- 1,000 a year are needed of this closure for the oil inlet of a sealed outdoor transformer. It comes off only for filling, and is turned by hand with about 3 N m.
- Datum: the upward shoulder of the inlet's neck.
- The neck above it has an M20 × 1.5 outside thread from 2 to 15 mm.
- A flat nitrile ring lies on the shoulder, 17.1 mm inside, 27 mm outside and 2.5 mm thick. The cap must squeeze it to 2 mm, and nothing else may stop the cap first.
- The oil reaches 102 °C, at -0.20 to 0.19 bar against the air.
- Sun, rain, and air from -25 to 40 °C.

A hand-turned cap with a thread, a grip and 1,000 pieces a year suits moulding, which gives all three in one shot. Glass-filled polyamide stands the 102 °C oil and does not rust. The pressure is no burden: 0.019 N/mm² on the ring's full 27 mm circle (573 mm²) is 11 N.

- **Mouth 27 mm across.** Between the flutes it covers the sealing ring to its edge and leaves 3.5 mm of wall outside the thread.
- **Room 18 mm deep.** With the ring squeezed to 2 mm, the neck enters by 13 mm, so 5 mm stay free. Even with the ring missing the neck would not touch the roof.
- **Six flutes, 0.6 mm deep.** They give the fingers a hold and still leave 2.9 mm of wall at the mouth.
- **Draft of 1°.** Outside and flutes both lean inward toward the crown, so the cavity draws off straight. The crown is rounded at 6 mm, over a 3.5 mm roof.

The model, in CadQuery:

```python
"""Filler cap. Fluted for the fingers. The origin is in the middle of its mouth, 2 mm above the neck's shoulder with the ring squeezed; z points up to the crown."""

import math
import cadquery as cq

SMALL_THREAD = 20
DRAFT = 1  # mouldings, degrees
FILLER_CAP_D, FILLER_CAP_H = 27, 21.5
FILLER_CAP_ROOM = 18


def lean(height):
    """What the draft takes off a moulded wall of that height."""
    return height * math.tan(math.radians(DRAFT))


r, crown_r, flutes, flute_r, flute_depth = FILLER_CAP_D / 2, 6, 6, 3, 0.6

piece = (
    cq.Workplane("XZ")
    .polyline([(0, 0), (r, 0), (r - lean(FILLER_CAP_H), FILLER_CAP_H), (0, FILLER_CAP_H)])
    .close()
    .revolve(360, (0, 0), (0, 1))
    .faces(">Z")
    .edges()
    .fillet(crown_r)
)

grooves = (
    cq.Workplane("XY")
    .polarArray(r + flute_r - flute_depth, 0, 360, flutes)
    .circle(flute_r)
    .extrude(FILLER_CAP_H, taper=-DRAFT)
)

room = (
    cq.Workplane("XY")
    .circle(SMALL_THREAD / 2)
    .extrude(FILLER_CAP_ROOM)
    .faces(">Z")
    .edges()
    .fillet(1)
)

result = piece.cut(grooves).cut(room)
```
